Two motor leads climb a robot's turning post, and then hang in a loop to its arm. Below this part they bow as the post turns 93 degrees each way. Beyond it they swing as the arm moves through 110 degrees. The part must keep both from creeping, without crushing them.

- Leads: two, 3.5 mm in diameter, crossing the post's side next to each other.
- Post: 25 mm square, with an M6 thread in its 3 mm wall.
- Over the part lies a steel washer, 28 mm across and 2 mm thick, under an M6 × 12 screw. That leaves up to 7 mm of height.
- The leads' angle on the post is set when fitting.
- Outdoors. Five a year.

The washer can do the clamping if something holds the leads in place and limits the squeeze. So this is a disc of the washer's 28 mm, 5 mm thick, with two grooves across its face.

Each groove is 3.5 mm wide with a round floor, and 3.2 mm deep. A 3.5 mm lead stands 0.3 mm proud, and the washer presses it down by just that much before it lands on the disc. Between the grooves' rounded ends, the grip is about 21 mm long.

The grooves are 15 mm apart, which leaves 2.4 mm of wall beside the 6.6 mm screw hole. Because the disc is round, it can be turned to any angle before tightening. Printed in PA12, the grooves need no cutter or fixture.

Cut square, the grooves would end in sharp corners at the disc's rim, just where the leads bow and swing. So their ends are rounded to a 1 mm radius, which their 1.8 mm floor allows. This costs about 2 mm of the grip.

The washer's steel edge lies flush above these ends, and no shape of the grooves keeps a lead from bending outward against it. The washer's designer is therefore asked for a rim filed to a 0.5 mm radius on the side that faces the leads. The steel that this bares must be coated with zinc paint, or it rusts outdoors. Under a washer without that radius, the leads still flex against a sharp edge.

The model, in CadQuery:

```python
"""Cable cleat."""

import cadquery as cq

SIDES = (1, -1)  # left, right
POST_WASHER = (28, 2)
CLEAT_T = 5
CLEAT_PITCH = 15
CLEAT_ROUND = 1  # the radius at the grooves' ends, where the leads flex
ELBOW_LEAD = 3.5
PINCH = 0.3
CLEAR = {3: 3.4, 4: 4.5, 5: 5.5, 6: 6.6, 8: 9}


def sleeve(bore, outside, length):
    return cq.Workplane("XY").circle(outside / 2).circle(bore / 2).extrude(length)


def make_cable_cleat():
    """The washer presses the leads of shoulder and elbow into its grooves, which run along x."""
    cleat = sleeve(CLEAR[6], POST_WASHER[0], CLEAT_T)
    cleat = cleat.faces("<Z").edges().chamfer(0.4)  # the top rim stays square, under the washer
    grooves = (
        cq.Workplane("YZ")
        .pushPoints([(s * CLEAT_PITCH / 2, CLEAT_T + PINCH) for s in SIDES])
        .slot2D(2 * ELBOW_LEAD, ELBOW_LEAD, 90)
        .extrude(POST_WASHER[0], both=True)
    )
    return (
        cleat.cut(grooves)
        .edges()
        .filter(lambda e: min(abs(e.Center().x), abs(e.Center().y)) > 5 and e.Center().z < CLEAT_T - 0.1)
        .fillet(CLEAT_ROUND)  # the grooves' ends
    )


result = make_cable_cleat()
```
